Where cables cross a drone's cast camera links, they must be held off the metal edge, so that they twist only inside the joints' shafts. The slot is 7 x 4.2 mm at the link's outer face with 2 mm corner radii, narrows inward by 3° a side, and passes a wall 3.1 to 3.7 mm thick. A fine coaxial harness with a finished plug of 2.6 x 1.25 x 10.4 mm must be threaded through, beside up to two thin wire looms; 60,000 are needed a year.

The piece is moulded in TPU, which is soft enough not to chafe fine coaxial cable and tough enough for thin walls.

Its body has the slot's own 3° taper, so it wedges home and leaves only a thin film for the adhesive. It is 3 mm long, so it doesn't stand out behind even the thinner wall. A 0.6 mm flange, 8.2 x 5.4 mm, stops it at the outer face and covers the slot's edge.

The opening is 5.5 x 2.7 mm. The plug passes end first with its 2.6 mm side along the opening, and the looms lie beside the harness afterwards. The wall is 0.75 mm at the flange and about 0.6 mm at the inner end.

By itself the grommet would keep the cables off the metal but not hold them against twist: the harness's two 0.7 mm bundles and two 0.5 mm looms fill only about 1.2 of the opening's 13.5 mm², so they could turn and slide in it. Once they are threaded and their slack is set, the opening is therefore filled round them with soft neutral-cure silicone paste, over its whole 3.6 mm and on to the wall's inner face. The cured filling can't turn in the oblong opening, and its bond to the wall keeps it from sliding out. It needs about a day to cure before the joints are moved, and must be cut out if the harness is ever replaced.

CAD program (FreeCAD, mm):

```python
"""Link grommet. Bonded in a link's slot; it keeps the harness off the metal, and holds it against twist once the opening is filled with silicone."""

import math
import FreeCAD as App
import Part
from FreeCAD import Vector

LINK_SLOT, GROMMET_WALL, GROMMET_LONG = (7, 4.2), 0.75, 3  # where the harness crosses a link


def outline(wide, long, radius, z=0, inset=0):
    """The closed wire round a centred oblong with rounded corners, drawn in by inset."""
    x, y = wide / 2 - radius, long / 2 - radius
    centres = [(x, y), (-x, y), (-x, -y), (x, -y)]
    arcs = [Part.makeCircle(radius - inset, Vector(cx, cy, z), Vector(0, 0, 1), 90 * k, 90 * (k + 1))
            for k, (cx, cy) in enumerate(centres)]
    edges = []
    for k, arc in enumerate(arcs):
        edges.append(arc)
        edges.append(Part.makeLine(arc.Vertexes[-1].Point, arcs[(k + 1) % 4].Vertexes[0].Point))
    return Part.Wire(edges)


def prism(wide, long, radius, z0, z1, inset=0):
    """The outline from z0 to z1."""
    return Part.Face(outline(wide, long, radius, z0, inset)).extrude(Vector(0, 0, z1 - z0))


def link_slot(deep=5):
    """True to size at z = 0, with walls that draw in by 3 degrees downward."""
    bottom = outline(*LINK_SLOT, 2, -deep, deep * math.tan(math.radians(3)))
    return Part.makeLoft([bottom, outline(*LINK_SLOT, 2)], True, True)


grommet = link_slot(GROMMET_LONG).fuse(prism(*LINK_SLOT, 2, 0, 0.6, inset=-0.6))
grommet = grommet.cut(prism(*LINK_SLOT, 2, -GROMMET_LONG, 1, inset=GROMMET_WALL)).removeSplitter()

result = grommet
Part.show(result)
```
